- Needed: 4,000 a year, two per rack.
- Job: front upright of an open freezer rack, one at each side of the drawer's mouth. It joins floor, side rail and roof.
- Heights from the rack's underside: floor edge up to 15 mm, rail from 73.4 to 89.4 mm, roof edge from 113 to 126 mm. All three have flat outer faces 69.2 mm from the middle plane and start at the rack's front edge.
- Racks stand side by side: nothing beyond 72 mm from the middle plane.
- Load: a share of another full rack (about 40 N in all) on the roof.
- Over the last 33 mm of closing, the drawer pushes each rail outward by 0.2 mm. This should give a light friction hold of a few newtons, so the upright must yield like a spring.
- Air must pass at the sides. -80 to 121 °C; gloves brush past it.

A flat strip does this job. The three neighbours share one plane, and a strip bends easily outward, which the drawer's light hold needs. A folded post would be stiffer, and the same 0.2 mm of push would rub harder.

It is 0.8 mm stainless 304, laser cut with no bends, and stands only 70 mm from the middle plane. Its rate at the rail is estimated at 10 to 14 N/mm, so 0.2 mm gives 2 to 3 N a side; this is to be tested.

The width of 25 mm takes two spot welds 12 mm apart at each neighbour, which keeps the joints from turning. The six places are marked at 8, 81.4 and 119 mm above the rack's underside, each on a lap.

The strip is 124 mm high and stays 1 mm clear of shelf and upper rack. Corners of 3 mm radius and a 0.2 mm edge break protect gloves.

The model, in build123d:

```python
"""Post. Origin in the middle of its outer face, 63 above the rack's underside; X points out of the rack."""

from build123d import *

T = 0.8
EDGE_BREAK = 0.2  # brushed onto both sides of the cut edges of pieces that can't be tumbled
SPOT_D, SPOT_DEEP = 2.5, 0.1  # dents of the spot welds; the laser only marks their places
HEIGHT = 126
POST_W, POST_H, POST_R = 25, 124, 3
RAIL_TOP = 89.4
RAIL_H = 16
SPOT_PITCH, SPOT_HEIGHTS = 12, (8, RAIL_TOP - RAIL_H / 2, HEIGHT - 7)


def free_corners(piece, t=T):
    """The edges across the sheet at the corners of a piece's blank."""
    return piece.edges().filter_by(lambda edge: abs(edge.length - t) < 0.001)


def cut_edges(piece, t=T):
    """The edges on both sides of the sheet, along the outline of a piece's blank."""
    cut_faces = piece.faces().filter_by(lambda face: 2 * face.area < t * face.outer_wire().length)
    return cut_faces.edges() - free_corners(piece, t)


with BuildPart() as post:
    with BuildSketch(Plane.YZ):
        RectangleRounded(POST_W, POST_H, POST_R)
    extrude(amount=-T)
    chamfer(cut_edges(post), EDGE_BREAK)
    with BuildSketch(Plane.YZ):
        with Locations([(0, z - HEIGHT / 2) for z in SPOT_HEIGHTS]), GridLocations(SPOT_PITCH, 0, 2, 1):
            Circle(SPOT_D / 2)
    extrude(amount=-SPOT_DEEP, mode=Mode.SUBTRACT)

result = post.part
```
